The lid closes a slide-in battery module and carries its plug. Datum: middle of the module's front face at its underside; y back, z up, in mm.

- Fits between tray walls 94 apart, to y 586. Slots there, at z 104 and 4 high, are 20 long at y 71, 211 and 351, and 9.2 long at y 496. Rivets at y 13.5 and 561, z 105.5.
- Blocks 90 ±1 wide stand between tray ribs 91.6 apart, their tops at z 102 ±1; live tabs at x ±31 to ±39 rise 4.4, with 5.5 leads above.
- An open fuse holder, 13.6 wide and 14.5 high, stands on the last block at x 31.25, y 529 to 567. Film 0.5 thick must insulate the lid from it and from the tabs.
- Foam strips, 12 high, on the blocks' outer edges must be squeezed by 1 to 3.
- The plug, 36.5 wide, sits at z 104 on M3 studs at y 7 and 20.
- A fixed socket, 39.7 wide, passes over the middle at z 105.8.
- Runners 10 wide, at x ±31.25, z 120, bear on it if the module tips: with about 95 N when it is 400 out. Further out, it is held by hand.
- The front sheet's top edge, z 101.5, must not pull forward.
- 8,000 a year.

Leads need height at the sides, while plug and socket need a low middle. One folded section gives both: a channel 45 wide at z 104 between two ridges at z 119. The socket clears the channel's walls by about 2.6 a side, and the ridges pass 1 under the runners.

Inside, each ridge leaves 16 above the blocks for tabs and leads. In the right ridge the fuse holder and the film take 15 of it, and the last 1 is the blocks' tolerance, so the ridges can't be lower. They are 15.5 wide inside, which leaves the holder 0.45 a side within the film. Its block can stand up to 1.3 off the middle, so the holder must be glued on by a gauge from the tray's walls, not from the block's edge. The ledges beside the ridges lie at z 113, so their undersides squeeze the foam by 2, or 1 to 3 with the blocks' tolerance.

I make it from 1 mm galvanised strip in a progressive die. The die also lances four bridges in each skirt, 0.7 high, which snap into the tray's slots and hold the lid while it is riveted. Their lower edges are square and don't push the walls aside, so the tray's walls must be sprung out by a little over 0.7 each as the lid goes in.

A lip 40 wide folds down ahead of the front sheet, overlaps it by 3.5 and keeps its top from coming forward.

Whether the ridges dent under a tipping module is to be tested.

CAD program (build123d, mm):

```python
"""Battery lid."""

from itertools import pairwise
from build123d import *

RIGHT = (1, 0, 0)
UP = (0, 0, 1)
BOTH = (-1, 1)
FLUSH_HOLE = 3.3
T = 1.2
SEAM = 0.2
MODULE_W, MODULE_L, MODULE_T = 96, 586, 1
TRAY_Y = 9
TRAY_IN = MODULE_W / 2 - MODULE_T
LID_SKIRT_Z, CHANNEL_Z, LEDGE_Z, RIDGE_Z, RIDGE_X = 99, 104, 113, 119, (22.5, 40)
RIDGE_MID, LID_JIG_Y = sum(RIDGE_X) / 2, 21
LIP_X, LIP_Y, LIP_Z = 20, -MODULE_T - 0.3, (98, 101.5)  # the lid's lip hooks over the front, against the handle's pull
LID_CATCH_Y, LID_CATCH, LID_CATCH_Z, LID_PEG = (71, 211, 351, 491), (20, 4), 104, (9, 3.5, 0.7)
PLUG_STUDS = (7, 20)


def at(x, y, z, way=UP):
    """A place whose z axis points that way, with its y axis upright where it can be."""
    across = Vector(UP).cross(Vector(way)) if way[2] == 0 else Vector(RIGHT)
    return Plane((x, y, z), x_dir=across, z_dir=way).location


LID_PEGS = [at(s * TRAY_IN, y + LID_CATCH[0] / 4, LID_CATCH_Z + SEAM, (s, 0, 0)) for s in BOTH for y in LID_CATCH_Y]
LID_RIVETS = [at(s * MODULE_W / 2, y, 105.5, (s, 0, 0)) for s in BOTH for y in (TRAY_Y + 4.5, MODULE_L - 25)]


def plane_y(y):
    """Sketches in x and z; extrudes to the front."""
    return Plane.XZ.offset(-y)


def bent(plane, line, t=T, radius=None):
    """The section of a bent sheet: one face follows the line, and the metal lies to its left. The bends have one inner radius, or each its own."""
    radii = radius if isinstance(radius, list) else [radius or t] * len(line)
    near = [Vector(p) for p in line]
    ways = [(b - a).normalized() for a, b in pairwise(near)]
    lefts = [Vector(-way.Y, way.X) for way in ways]
    far = [p + (a + b) * (t / (1 + a.dot(b))) for p, a, b in zip(near, lefts[:1] + lefts, lefts + lefts[-1:])]
    with BuildSketch(plane) as section:
        Polygon(*near, *far[::-1], align=None)
        for p, q, a, b, r in zip(near[1:], far[1:], ways, ways[1:], radii):
            outer, inner = (p, q) if a.cross(b).Z > 0 else (q, p)
            fillet(section.vertices().sort_by_distance(inner)[0], r)
            fillet(section.vertices().sort_by_distance(outer)[0], r + t)
    return section.sketch


def outline(plane, points):
    with BuildSketch(plane) as sketch:
        Polygon(*points, align=None)
    return sketch.sketch


def pierce(places, d, depth=4):
    with Locations(*places):
        Hole(d / 2, depth)


(inner, outer), (span, width, rise) = RIDGE_X, LID_PEG
half = [(TRAY_IN, LID_SKIRT_Z), (TRAY_IN, LEDGE_Z), (outer, LEDGE_Z), (outer, RIDGE_Z), (inner, RIDGE_Z), (inner, CHANNEL_Z)]
with BuildPart() as lid:
    extrude(bent(plane_y(MODULE_L), half + [(-x, z) for x, z in half[::-1]], MODULE_T), MODULE_L - TRAY_Y)
    extrude(bent(Plane.YZ, [(TRAY_Y, CHANNEL_Z), (LIP_Y, CHANNEL_Z), (LIP_Y, LIP_Z[0])], MODULE_T), LIP_X, both=True)
    for place in LID_PEGS:  # lanced bridges that snap into the tray's slots
        for sink, mode in ((0, Mode.ADD), (MODULE_T, Mode.SUBTRACT)):
            arch = [(-span / 2, -sink), (span / 2, -sink), (span / 2 - rise, rise - sink), (rise - span / 2, rise - sink)]
            extrude(outline(Plane(place * Rot(X=90)), arch), width / 2, both=True, mode=mode)
    pierce([(0, y, CHANNEL_Z) for y in PLUG_STUDS], 3)
    pierce([(-RIDGE_MID, LID_JIG_Y, RIDGE_Z)], 3)  # jig hole
    pierce(LID_RIVETS, FLUSH_HOLE)

result = lid.part
```
